A vibrator motor shakes the smoothing float of a concrete screed, and this part seats it on the float. The float has two upright lips with outer faces 243 mm apart. Measured from its sole, the front lip is 78 mm high and the rear one 92 mm, with M8 nuts set in them at 61 and 75 mm, three in each lip at 120 mm spacing. The motor's axis stands 154 mm behind the front lip's outer face. Its foot, whose underside is 105 mm below the axis, is 158 mm long across the lips and 146 mm wide, with four M8 bolts on 136 x 110 mm.

The motor puts out a rotating force of 2 kN at 4,000 rpm. Every kilogram here also has to be balanced by the machine's body, on the other side of its wheels. Wet concrete gets everywhere, and 200 pieces a year are needed.

The force has to reach both lips, so the part is a channel that stands over the float with its legs outside the lips. It is laser cut from 5052-H32 and bent twice. Aluminium keeps the weight down. Wet concrete eats it when bare, so the part is painted after bending.

The top bends most at the motor's front bolts, 89 mm from the middle of the front leg, when the force points forward and down or back and up. The motor's axis lies 92 mm ahead of the rear leg's middle and 105 mm up, which gives a slanting force a lever of 140 mm: 2 kN x 140 / 249 x 89 mm = 100 N m. At 300 mm wide, less two 9 mm holes, and 6 mm thick that is 100,000 / 1,692 = 59 MPa, about half the fatigue strength of 5052-H32, 115 MPa, and low enough for a force that alternates 67 times a second.

The top's outer face is 110 mm above the sole. With a 9 mm inner bend radius, the legs are flat up to 95 mm, so the 92 mm rear lip stays clear of the bend. The motor's foot just fits on the flat between the bends.

The width gives the outer lip bolts 30 mm to the edge. All bolt holes are 9 mm.

CAD program (FreeCAD, mm):

```python
"""Saddle.

The origin lies on the float's sole, 128 mm behind the front lip's outer face and midway along the part; x runs to the rear lip, z up.
FLOAT_FRONT, FLOAT_WEB, FLOAT_REAR and VIBRATOR_X are measured from the machine's axle.
"""

import FreeCAD as App
import Part
from FreeCAD import Vector
from math import cos, radians, sin

X = Vector(1, 0, 0)
Z = Vector(0, 0, 1)
SIDES = (-1, 1)
CLEAR = {3: 3.2, 4: 4.5, 5: 5.5, 6: 6.6, 8: 9, 12: 13}
FLOAT_FRONT = 1562
FLOAT_WEB = 1690
FLOAT_REAR = 1805
BRIDGE_TOP, BRIDGE_T, BRIDGE_BEND, SADDLE_W, FRONT_BOLT_Z, REAR_BOLT_Z = 110, 6, 9, 300, 61, 75
SADDLE_BOLTS = (-120, 0, 120)
VIBRATOR_X = 1716
VIBRATOR_BOLTS = (68, 55)


def skin(x1, x2, z1, z2, top, r, y):
    """The edges up the front leg at x1, over the top and down the rear leg at x2, with bends of radius r."""
    def bend(x, side):
        middle = Vector(x + side * r * cos(radians(45)), y, top - r + r * sin(radians(45)))
        return Part.Arc(Vector(x + side * r, y, top - r), middle, Vector(x, y, top)).toShape()

    return [
        Part.makeLine(Vector(x1, y, z1), Vector(x1, y, top - r)),
        bend(x1 + r, -1),
        Part.makeLine(Vector(x1 + r, y, top), Vector(x2 - r, y, top)),
        bend(x2 - r, 1),
        Part.makeLine(Vector(x2, y, top - r), Vector(x2, y, z2)),
    ]


def vibrator_bolts():
    return [(VIBRATOR_X + i * VIBRATOR_BOLTS[0], j * VIBRATOR_BOLTS[1]) for i in SIDES for j in SIDES]


width = SADDLE_W
bolts = SADDLE_BOLTS
holes = vibrator_bolts()

# outer faces of the lips, and their lower ends
front, rear, top = FLOAT_FRONT - BRIDGE_T - FLOAT_WEB, FLOAT_REAR + BRIDGE_T - FLOAT_WEB, BRIDGE_TOP
front_end, rear_end = FRONT_BOLT_Z - 15, REAR_BOLT_Z - 15
y0 = -width / 2

edges = skin(front, rear, front_end, rear_end, top, BRIDGE_BEND + BRIDGE_T, y0)
edges += skin(front + BRIDGE_T, rear - BRIDGE_T, front_end, rear_end, top - BRIDGE_T, BRIDGE_BEND, y0)
edges.append(Part.makeLine(Vector(front, y0, front_end), Vector(front + BRIDGE_T, y0, front_end)))
edges.append(Part.makeLine(Vector(rear, y0, rear_end), Vector(rear - BRIDGE_T, y0, rear_end)))
section = Part.Face(Part.Wire(Part.sortEdges(edges)[0]))
channel = section.extrude(Vector(0, width, 0))

drills = [
    Part.makeCylinder(CLEAR[8] / 2, 2 * BRIDGE_T, Vector(x - BRIDGE_T / 2, y, z), X)
    for x, z in ((front, FRONT_BOLT_Z), (rear - BRIDGE_T, REAR_BOLT_Z))
    for y in bolts
]
drills += [
    Part.makeCylinder(CLEAR[8] / 2, 2 * BRIDGE_T, Vector(x - FLOAT_WEB, y, top - 1.5 * BRIDGE_T), Z)
    for x, y in holes
]

result = channel.cut(drills)
Part.show(result)
```
